- Needed: 320,000 a year, sixteen in each brick-built quadcopter.
- Job: hold two brick parts face to face, each 7.8 mm thick. Children push it in and pull it out many times; in a crash it should let go unbroken.
- Datum: the plane where the two parts meet. The same applies on both sides of it.
- Hole: 4.88 mm at mid-height of each part, widening to 4.98 at its faces.
- Counterbores: 6.0 mm across and 0.8 deep at both faces of each part.
- The joint must not rattle in any direction, and the pin must not stand out of the outer faces.
- Load: up to 25 N of pull along the axis on a hard landing.

The pin has to spring often and slide without seizing, which suits acetal. It is moulded lying down, parted along its axis, with a slide from each end for the bore and slot.

It is 15.5 mm long, just inside the two parts. A collar of 5.8 × 1.5 mm sits in the two counterbores at the joint and stops it half way. At each end a slot 1.2 wide and 6.4 long splits the pin. Its barbs measure 5.6 across, so the halves close by 0.72 mm at mid-hole, well within the slot. Both barb flanks slope at 45 degrees, so a hard pull releases them.

The 4.8 mm body alone would rattle. Two ribs at each end measure 4.97 across and rub at mid-hole; four more beside the slot steady it the other way.

At the slot about 8.5 mm² remain, so 25 N gives 3 MPa; whether the barbs hold it is to be tested.

CAD program (CadQuery, mm):

```python
"""Friction pin."""

import cadquery as cq

PLAY = 0.1
HOLE_D = 4.9
HOLE_FLARE = 0.08
BEAM_H = 7.8
PIN_D, PIN_BORE, PIN_COLLAR_D, PIN_COLLAR_H, PIN_GATE_FLAT = 4.8, 3.1, 5.8, 1.5, 2.5
PIN_SLOT_W, PIN_SLOT_L, PIN_RIB_W, PIN_RIB_L, PIN_RIB_GRIP = 1.2, 6.4, 0.8, 3.5, 0.07
PIN_SIDE_RIB_Y, PIN_SIDE_RIB_W, PIN_SIDE_RIB_Z, PIN_SIDE_RIB_L = 1.2, 0.7, 2.6, 2.8
BARB = 0.4
BARB_H = 2 * BARB
SIDES = (1, -1)


def up(z):
    return cq.Workplane("XY", origin=(0, 0, z))


def barbs(tip):
    """The two crescents that snap into a counterbore. Both flanks slope at 45 degrees, so a hand or a crash pulls them out again."""
    hook = (
        cq.Workplane("XZ")
        .moveTo(0, tip - BARB_H)
        .lineTo(PIN_D / 2 - BARB, tip - BARB_H)
        .lineTo(PIN_D / 2, tip - BARB)
        .lineTo(PIN_D / 2 - BARB, tip)
        .lineTo(0, tip)
        .close()
        .revolve(360, (0, 0), (0, 1))
    )
    first, second = [hook.translate((0, s * BARB, 0)) for s in SIDES]
    return first.union(second)


tip = BEAM_H - PLAY / 2

side_ribs = (
    up(PIN_SIDE_RIB_Z - PIN_SIDE_RIB_L / 2)
    .pushPoints([(0, s * PIN_SIDE_RIB_Y) for s in SIDES])
    .rect(PIN_COLLAR_D, PIN_SIDE_RIB_W)
    .extrude(PIN_SIDE_RIB_L)
    .intersect(up(0).circle((HOLE_D + HOLE_FLARE) / 2).extrude(tip))
)

pin = (
    up(0)
    .circle(PIN_D / 2)
    .extrude(tip - BARB_H)
    .union(up(0).circle(PIN_COLLAR_D / 2).extrude(PIN_COLLAR_H / 2))
    .cut(
        cq.Workplane("XY", origin=(PIN_GATE_FLAT, 0, 0))
        .box(PIN_COLLAR_D, PIN_COLLAR_D, PIN_COLLAR_H, centered=(False, True, True))
    )  # flat for the gate
    .union(barbs(tip))
    .union(up(BEAM_H / 2).box(PIN_RIB_W, HOLE_D + PIN_RIB_GRIP, PIN_RIB_L))  # friction ribs take up the play
    .union(side_ribs)  # four more beside the slot steady it the other way
    .cut(up(0).circle(PIN_BORE / 2).extrude(tip))
    .cut(up(tip).rect(PIN_COLLAR_D, PIN_SLOT_W).extrude(-PIN_SLOT_L))
    .mirror("XY", union=True)
)

result = pin
```
